A two-wheeled guide cane needs a cross-piece at the front that keeps its two uprights parallel and carries the front of the equipment deck. Measured from the middle of the piece, the uprights' inner faces are 80 mm to each side, and an M5 screw through each one enters up to 14 mm along the centre line. The deck lies 10 mm above that line and is held by M3 screws 70 mm to the right and 65 mm to the left; a bracket for a 0.1 kg box sits 10 mm ahead of the line on M4 screws 18 mm either side of the middle, with a 4.7 mm wide key. When the cane drops off a kerb the deck can press down with 200 N; the brackets may shift sideways during trials, and three pieces are needed a year.

Everything fastened along this piece may move sideways, so I want a continuous slot, not drilled holes. Stock 20 × 20 mm profile in 6063-T6 has a 5 mm slot on every side. It puts its faces 10 mm from the centre line, where deck and bracket need them, and the bracket's 4.7 mm key drops into the front slot.

Sawn to 160 mm, it fills the space between the uprights. The profile's 4.2 mm core is the right size to tap M5, so the end screws need no brackets. I tap 18 mm deep, which leaves room beyond the 14 mm that the longest screw reaches.

The worst load, 200 N in the middle of 160 mm, bends it with 200 × 160 / 4 = 8,000 N mm, or 8 N m. That is little for this section. For three pieces, sawing and tapping stock bar needs no tooling.

The part in OpenSCAD (millimetres):

```openscad
// Upper rail, from its middle: z runs along it to the right, x forward and y up to the deck.

$fn = 96;

PROFILE = 20;
SLOT_W = 5;
SLOT_LIP = 1.8;
SLOT_ROOM = 11.4;
SLOT_DEEP = 6.3;
CORE_D = 4.2;
CORE_TAP = 18;
SIDE_Y = 80;  // from the middle to each upright's inner face
eps = 0.01;

half_length = SIDE_Y;

module slot() {
    face = PROFILE / 2;
    half = [
        [SLOT_W / 2, face + eps],
        [SLOT_W / 2, face - SLOT_LIP],
        [SLOT_ROOM / 2, face - SLOT_LIP],
        [SLOT_ROOM / 2, face - 3.2],
        [SLOT_W / 2 + 0.1, face - SLOT_DEEP]
    ];
    polygon(concat(
        [for (i = [len(half) - 1 : -1 : 0]) half[i]],
        [for (p = half) [-p[0], p[1]]]
    ));
}

// Slotted profile, 20 wide and 20 high.
module profile_section() {
    difference() {
        offset(r = 1.5) square(PROFILE - 2 * 1.5, center = true);
        for (a = [0 : 90 : 270]) rotate(a) slot();
        circle(d = CORE_D);
    }
}

difference() {
    linear_extrude(height = 2 * half_length, center = true) profile_section();
    for (end = [0, 1])
        mirror([0, 0, end])
            translate([0, 0, half_length - CORE_TAP])
                cylinder(d = 5, h = CORE_TAP + eps);
}
```
